The owner of a robotic mower sets the cutting height by hand, under a hatch. This part turns the lead screw, which moves the cutter 4 mm a turn. Datum: the screw's axis; z = 0 is its upper shoulder.

- Screw end: hexagon, 8 mm across flats, from z = 0 to 12, with an M4 thread in its top.
- A rubber V-ring, 14.4 mm across at its back, ends at z = 0 and needs a face behind it.
- A fixed spring leaf, 8 mm wide, lies at z = -2.5. Its crest, rounded to a radius of 2.5 mm, rises to z = 0.2 when free, at radius 22.5 and must index the setting in 0.5 mm steps.
- Room: radius 45 mm, up to z = 25.
- Turning torque: up to 1 N m, with wet or gloved hands.
- Damp, with grass dust.
- Production: 10,000 a year.

Steps of 0.5 mm on a 4 mm lead mean eight clicks a turn. I put eight V notches, 2.4 mm deep, in the lower edge of a skirt that hangs to z = -1.4. The leaf's crest enters them by about 1.4 mm. There both flanks stop it, about 0.3 mm below its free height, so it sits without play, and the sloping flanks press it down again when the knob turns.

The body is 48 mm across, with eight half-round grips standing out to about 52 mm. At 1 N m the hand pushes with about 40 N at the rim.

ABS is enough. On the hexagon the torque gives a peak pressure of about 8 MPa (3 x 1000 / (6 x 11.6 x 2.31²)). The socket flares at its mouth to find the screw and fits to 0.08 mm at its end.

It is injection moulded as a hollow cap with walls about 2.6 mm thick. The core forms the notches, so they need no slides. The central hub backs the V-ring, and the M4 screw's head sits in a recess on top.

CAD program (build123d, mm):

```python
"""Height knob. Z is the screw's axis; z = 222 here is the brief's z = 0, the screw's upper shoulder."""

from math import cos, radians, sin, tan
from build123d import *

KNOB_R = 24
KNOB_Z = (220.6, 240)
KNOB_NOTCHES = 8
KNOB_AF = 8
KNOB_HUB_Z = 222


def cut(*shapes):
    add(list(shapes), mode=Mode.SUBTRACT)


def slope(angle):
    return tan(radians(angle))


def polygon(points, plane=Plane.XY):
    return Face(Wire.make_polygon([plane.from_local_coords(p) for p in points]))


def section(points):
    """Half a section of (radius, z), to revolve about Z."""
    return polygon(points, Plane.XZ)


def peg(x, y, d, root, tip, draft=1):
    """A round boss or hole along Z, d across at its tip."""
    plane = Plane((x, y, root), z_dir=(0, 0, tip - root))
    return Solid.make_cone(d / 2 + abs(tip - root) * slope(draft), d / 2, abs(tip - root), plane) if draft else Solid.make_cylinder(d / 2, abs(tip - root), plane)


def polar(r, angle, x=0, y=0):
    return x + r * cos(radians(angle)), y + r * sin(radians(angle))


def ring_of(r, count, start=0, x=0, y=0):
    return [polar(r, start + 360 * k / count, x, y) for k in range(count)]


def hexagon(af, z=0):
    return polygon(ring_of(af / 2 / cos(radians(30)), 6), Plane.XY.offset(z))


def knob_notches():
    low = KNOB_Z[0]
    notch = Solid.extrude(polygon([(-3.4, low - 1), (3.4, low - 1), (0, low + 2.4)], Plane.YZ.offset(KNOB_R - 5)), (8, 0, 0))
    return [Rot(0, 0, k * 360 / KNOB_NOTCHES) * notch for k in range(KNOB_NOTCHES)]


(low, top), r = KNOB_Z, KNOB_R
with BuildPart() as knob:
    revolve(section([(2.2, top - 6), (2.2, top - 3.5), (4.6, top - 3.5), (4.7, top), (r - 2.5, top), (r - 0.6, top - 2), (r, low), (r - 2.6, low), (r - 3.1, top - 2.6), (8, top - 2.6), (7.7, KNOB_HUB_Z), (4, KNOB_HUB_Z), (4, top - 6)]), Axis.Z)
    loft([hexagon(KNOB_AF + play, z) for z, play in ((KNOB_HUB_Z, 1), (KNOB_HUB_Z + 0.4, 0.3), (top - 6, 0.08))], True, mode=Mode.SUBTRACT)
    add([peg(x, y, 3.6, low, top - 3, 1.5) for x, y in ring_of(r - 0.3, KNOB_NOTCHES, 180 / KNOB_NOTCHES)])
    cut(*knob_notches())

result = knob.part
```
